We need the panel that closes the window in a robot's base and carries all its connections. 120 a year, indoors, plugged and unplugged by students.

Datum: panel centre seen from outside, x right, y up, in mm.
- Base: pad 170 × 176 round a 146 × 152 window; M4 threads at x ±79, y −76, 0 and 76.
- Two round sockets at (27, −49) and (−26, −49): shell Ø44.5, 51 mm square flange in front, four M3 screws on a 39.7 mm square.
- Three M12 bulkhead fittings at x −63, y −29, −49 and −67.
- Behind: a circuit board on M3 spacers at x −60, 0 and 60, y −15 and 31.
- Behind: an M5 post at (63, −40), whose clip takes the cable's pull.
- A press-in M5 earth stud at (63, −66).

There is no room to hold nuts behind the sockets or the board.

Everything here is a hole in a flat face, so I cut the panel from DC01 sheet by laser, then drill and tap the screw holes in a jig.

With no nuts behind the sockets or the board, the sheet must carry the threads, and that sets its thickness. 3 mm gives an M3 screw six turns and the M5 post nearly four. Thinner sheet would leave the post, which takes the cable's pull, too little thread.

The outline is as large as the pad, 170 × 176 mm, with 8 mm corners. The shell holes are Ø45.5, so the sockets are placed by their four screws and not by the shell. The bulkhead holes are Ø12.3. Tumbling breaks the edges that hands meet, and powder coating protects the steel. The earth stud is pressed in before coating, into bare steel. Its thread and all tapped holes are masked, and so is a circle of 14 mm round the stud on the panel's back, where the earth lug's washer must meet bare metal: powder there could leave the panel without its earth.

The part in build123d (millimetres):

```python
"""Connector panel."""

import math
from dataclasses import dataclass
from build123d import *

LEAD_IN = 0.5
POINT = 140  # drill point
PITCH = {3: 0.5, 4: 0.7, 5: 0.8, 6: 1, 8: 1.25, 10: 1.5, 12: 1.5, 16: 1.5, 25: 1.5, 32: 1.5, 60: 1.5}  # from M12 up: fine threads
CLEARANCE = {3: 3.4, 4: 4.5, 5: 5.5, 6: 6.6, 8: 9, 10: 11, 12: 14}
COUNTERBORE = {3: 6.5, 4: 8, 5: 10, 6: 11, 8: 14, 10: 17.5}


@dataclass(frozen=True)
class Holes:
    """Like holes in one face of a piece. "out" points out of their mouths."""

    kind: str  # "clear", "drill", "tap" or "ream"
    size: float
    mouths: tuple
    out: tuple
    depth: float
    through: bool = True
    sink: float = 0  # depth of the counterbore

    @property
    def d(self):
        return CLEARANCE[self.size] if self.kind == "clear" else self.size

    @property
    def drill_d(self):
        if self.kind == "tap":
            return round(self.size - PITCH[self.size], 1)
        return round(self.size) - 0.2 if self.kind == "ream" else self.d

    @property
    def drill_depth(self):
        return self.depth + (2 * PITCH[self.size] if self.kind == "tap" else 1 if self.kind == "ream" else 0)

    def seats(self, place):
        """Where the heads of their screws bear, once the piece stands at its place."""
        return [place * Plane(mouth, z_dir=self.out).location * Pos(0, 0, -self.sink) for mouth in self.mouths]


@dataclass(frozen=True)
class Pattern:
    """Screws or pins of one size. The pieces that they join each take their holes from it, from a mouth's height to an end's."""

    size: float
    spots: tuple

    def holes(self, kind, mouth, end, through=True, sink=0, plane=Plane.XY):
        mouths = tuple(tuple(plane.from_local_coords((x, y, mouth))) for x, y in self.spots)
        return Holes(kind, self.size, mouths, tuple(plane.z_dir * math.copysign(1, mouth - end)), abs(mouth - end), through, sink)

    def clear(self, mouth, end, **more):
        return self.holes("clear", mouth, end, **more)

    def tapped(self, mouth, end, through=False, **more):
        return self.holes("tap", mouth, end, through, **more)

    def reamed(self, mouth, end, through=False, play=0, **more):
        return Pattern(self.size + play, self.spots).holes("ream", mouth, end, through, **more)


def on_grid(size, xs, ys):
    return Pattern(size, tuple((x, y) for x in xs for y in ys))


def at_places(size, places):
    return Pattern(size, tuple((place.position.X, place.position.Y) for place in places))


PANEL_SIZE = (170, 176)
PANEL_SHEET = 3
PANEL_CORNER = 8
PANEL_BOLTS = on_grid(4, (-79, 79), (-76, 0, 76))
SOCKET_SPOTS = ((27, -49), (-26, -49))
SOCKET_SHELL = 44.5
SOCKET_PITCH = 39.7
SOCKET_BOLTS = on_grid(3, (-SOCKET_PITCH / 2, SOCKET_PITCH / 2), (-SOCKET_PITCH / 2, SOCKET_PITCH / 2))
SIGNAL_SPOT, AIR_SPOTS, EARTH_SPOT, EARTH_STUD = (-63, -29), ((-63, -49), (-63, -67)), (63, -66), (5, 10)
PANEL_CLIP = Pos(63, -40) * Rot(0, 180, 0)  # on a post: it takes the cable's pull off the solder joints
BOARD_RISE = 8
BOARD_BOLTS = on_grid(3, (-60, 0, 60), (-23, 23))
PANEL_HOLES = {"base": PANEL_BOLTS.clear(PANEL_SHEET, 0),
               "shells": Pattern(SOCKET_SHELL + 1, SOCKET_SPOTS).holes("drill", PANEL_SHEET, 0),
               "sockets": Pattern(3, tuple((x + u, y + v) for x, y in SOCKET_SPOTS for u, v in SOCKET_BOLTS.spots)).tapped(PANEL_SHEET, 0, True),
               "ports": Pattern(12.3, (SIGNAL_SPOT, *AIR_SPOTS)).holes("drill", PANEL_SHEET, 0),
               "post": at_places(5, [PANEL_CLIP]).tapped(PANEL_SHEET, 0, True),
               "earth": Pattern(EARTH_STUD[0], (EARTH_SPOT,)).holes("drill", PANEL_SHEET, 0),
               "board": Pattern(3, tuple((x, y + BOARD_RISE) for x, y in BOARD_BOLTS.spots)).tapped(PANEL_SHEET, 0, True)}


def half_section(corners, lead_in=LEAD_IN):
    """The sketch that a round piece is revolved from, through corners (diameter, z), with a lead-in on each outside edge."""
    points = [Vector(d / 2, z) for d, z in corners]
    triples = list(zip(points[-1:] + points[:-1], points, points[1:] + points[:1]))
    sense = math.copysign(1, sum(b.cross(c).Z for _, b, c in triples))
    outside = [b for a, b, c in triples if b.X > 0 and sense * (b - a).normalized().cross((c - b).normalized()).Z > 0.99
               and min((b - a).length, (c - b).length) > 2 * lead_in]
    with BuildSketch(Plane.XZ) as sketch:
        Polygon(*points[:: int(sense)], align=None)
        if lead_in and outside:
            chamfer([v for v in sketch.vertices() if any((Vector(v) - b).length < 1e-6 for b in outside)], lead_in)
    return sketch.sketch


def drill(*patterns):
    """Cuts holes with their counterbores; blind ones end in the drill's point."""
    for holes in patterns:
        corners = [(0, 0), (COUNTERBORE[holes.size], 0), (COUNTERBORE[holes.size], -holes.sink)] if holes.sink else [(0, 0)]
        corners += [(holes.d, -holes.sink), (holes.d, -holes.depth)]
        if holes.through:
            corners += [(0, -holes.depth)]
        else:
            tip = holes.drill_depth + holes.drill_d / 2 / math.tan(math.radians(POINT / 2))
            corners += [(holes.drill_d, -holes.depth), (holes.drill_d, -holes.drill_depth), (0, -tip)]
        hole = revolve(half_section(dict.fromkeys(corners), 0), Axis.Z, mode=Mode.PRIVATE)
        with Locations([Plane(mouth, z_dir=holes.out).location for mouth in holes.mouths]):
            add(hole, mode=Mode.SUBTRACT)


with BuildPart() as panel:
    with BuildSketch():
        RectangleRounded(*PANEL_SIZE, PANEL_CORNER)
    extrude(amount=PANEL_SHEET)
    drill(*PANEL_HOLES.values())

result = panel.part
```
